In a robot arm's spring balancer, a piston slides inside a cast-iron drum, and this part gives it a smooth track. Depths are measured from the drum's open rear face. The drum can be bored true only to 110 mm deep, at 320.2 mm diameter, and that bore bears on two lands, from 0 to 18 mm and from 71 to 102 mm; beyond 110 mm is a rough cast room of 330 mm. The end cover's spigot reaches 8 mm in. The piston is 312 mm across and carries a PTFE guide band, 5.6 mm wide, that springs out to 314 mm and travels between depths of 17 and 260 mm. A coil spring of 300 mm outside diameter works ahead of the piston. Side load on the band is taken as 1 kN, about 3% of the 33 kN spring force. The drum is dry inside and vented through its end cover. We need 500 a year.

The track has to be more than twice as long as the bore that can hold it, so it must be a tube stiff enough to stand free at one end. Drawn tube won't do as it comes: at this size its outside can be a millimetre or more off, where the seat allows 0.2 mm on the diameter, and its bore is too rough for a PTFE band. So the liner is cut from thicker S235 tube, 323.9 mm outside with a 10 mm wall, bored and honed to 314 mm and Ra 0.4 µm, then turned to 320 mm on an expanding mandrel.

The outside leaves 0.1 mm all round in the drum's seat, room for retaining compound. The length is 275 mm. Starting 8.5 mm in, just clear of the cover's spigot, it ends at 283.5 mm, so the band keeps at least 8 mm of liner behind it and 23 mm ahead. The piston is pushed in from the rear, where a square edge would catch and shave the band, as that springs out to the bore's full 314 mm. So the bore has a lead-in there, 1.5 mm deep and 3 mm long, which opens it to 317 mm; its edges are polished round. 5 mm of full track stays behind the band.

The two lands hold it, and about 180 mm stands free, 5 mm clear of the cast wall. With the band at its far end, 158 mm past the second land, bending is 1,000 × 158 / 235,000 = 0.7 MPa, which a 3 mm wall carries easily. How far the free end goes out of round is to be tested. The spring keeps 7 mm of room all round.

The part in CadQuery (millimetres):

```python
"""Drum liner; z = 0 is its rear end, 8.5 mm inside the drum's rear face, and z points into the drum."""

import cadquery as cq

BORE, OD, WIDTH = 314, 320, 275
LEAD_IN, LEAD_IN_LENGTH = 1.5, 3  # into the wall and along the bore, at the rear end


def make_drum_liner():
    """The piston's band enters over the lead-in, whose edges are polished round."""
    r = BORE / 2
    return (
        cq.Workplane("XZ")
        .polyline([
            (r + LEAD_IN, 0),
            (OD / 2, 0),
            (OD / 2, WIDTH),
            (r, WIDTH),
            (r, LEAD_IN_LENGTH),
        ])
        .close()
        .revolve(360, (0, 0, 0), (0, 1, 0))
    )


result = make_drum_liner()
```
